This plate closes the front of a round padlock and is the side the owner sees. Take the front of the inner cover as z = 0 and the body's centre as origin, y up.

The cover is 37.8 mm across and 1.0 thick, with a notch in its edge at each side (x = ±18.9), 4.15 mm high and 1.07 deep, to stop your plate turning. Rivet heads stand 0.6 mm proud of it. The case has a 38 mm bore; its rim will be curled inward over your plate to an inside radius of 1.6 and a mouth of 36.5, and must clamp plate and cover together.

The key turns about (0, −9.5). Its brass guide has a 7.6 mm flange that reaches z = 0.65 and must stay trapped, and a 5.4 mm nose that reaches z = 1.5. The key is 2 mm thick, and its bit reaches 6.8 mm below the axis as it enters.

Outdoor use, bright finish, 300,000 a year.

The rim needs a round, stiff edge to curl over, so the plate is a shallow dish: 0.8 mm stainless 430, 37.8 mm across, its edge turned down with a 1.6 mm outside radius. The edge stands on the cover and passes the clamping force on.

The underside of the flat is then 0.75 to 0.85 mm above the cover, depending on the trim. It clears the rivet heads by at least 0.15 and the guide's flange by at least 0.1.

The keyhole's round part is 6.5 mm, which lets the nose through and overlaps the flange by 0.55 mm. Its slot is 2.8 mm wide and ends 7.7 mm below the key's axis, just inside the flat.

Two lugs, 4 mm wide and 0.8 long, drop into the cover's notches. Between them the edge is drawn 0.05 mm short, since trimming can leave it up to 0.1 long. Blanking, drawing, trimming and piercing are all press work; the plate is then polished.

CAD program (CadQuery, mm):

```python
"""Face plate. Its edge stands on the cover. The trim leaves it up to 0.1 longer than drawn, and the curl presses it home and clamps the works."""

import cadquery as cq

BODY_D = 40
FACE_D, FACE_T, FACE_R = 37.8, 0.8, 1.6  # FACE_R: the face plate's turned-down edge
LUG_W, LUG_L = 4, 0.8  # on that edge: they key the face plate to the cover
KEY_Y = -9.5  # the key's axis
KEYHOLE_D, KEYHOLE_W, KEYHOLE_L = 6.5, 2.8, 7.7
PLAY = 0.05


def keyhole(d):
    return (
        cq.Workplane("XY")
        .moveTo(0, KEY_Y)
        .circle(d / 2)
        .extrude(FACE_R)
        .moveTo(0, KEY_Y - KEYHOLE_L / 2)
        .slot2D(KEYHOLE_L, KEYHOLE_W, 90)
        .extrude(FACE_R)
    )


r = FACE_D / 2
plate = (
    cq.Workplane("XZ")
    .moveTo(0, FACE_R)
    .lineTo(r - FACE_R, FACE_R)
    .tangentArcPoint((r, 0), relative=False)
    .lineTo(r, -LUG_L)
    .lineTo(r - FACE_T, -LUG_L)
    .lineTo(r - FACE_T, 0)
    .tangentArcPoint((r - FACE_R, FACE_R - FACE_T), relative=False)
    .lineTo(0, FACE_R - FACE_T)
    .close()
    .revolve(360, (0, 0), (0, 1))
)
beside_lugs = (
    cq.Workplane("XY", origin=(0, 0, PLAY))
    .rarray(1, (BODY_D + LUG_W) / 2, 1, 2)
    .rect(BODY_D, (BODY_D - LUG_W) / 2)
    .extrude(-LUG_L - PLAY)
)
plate = plate.cut(beside_lugs).cut(keyhole(KEYHOLE_D))

result = plate
```
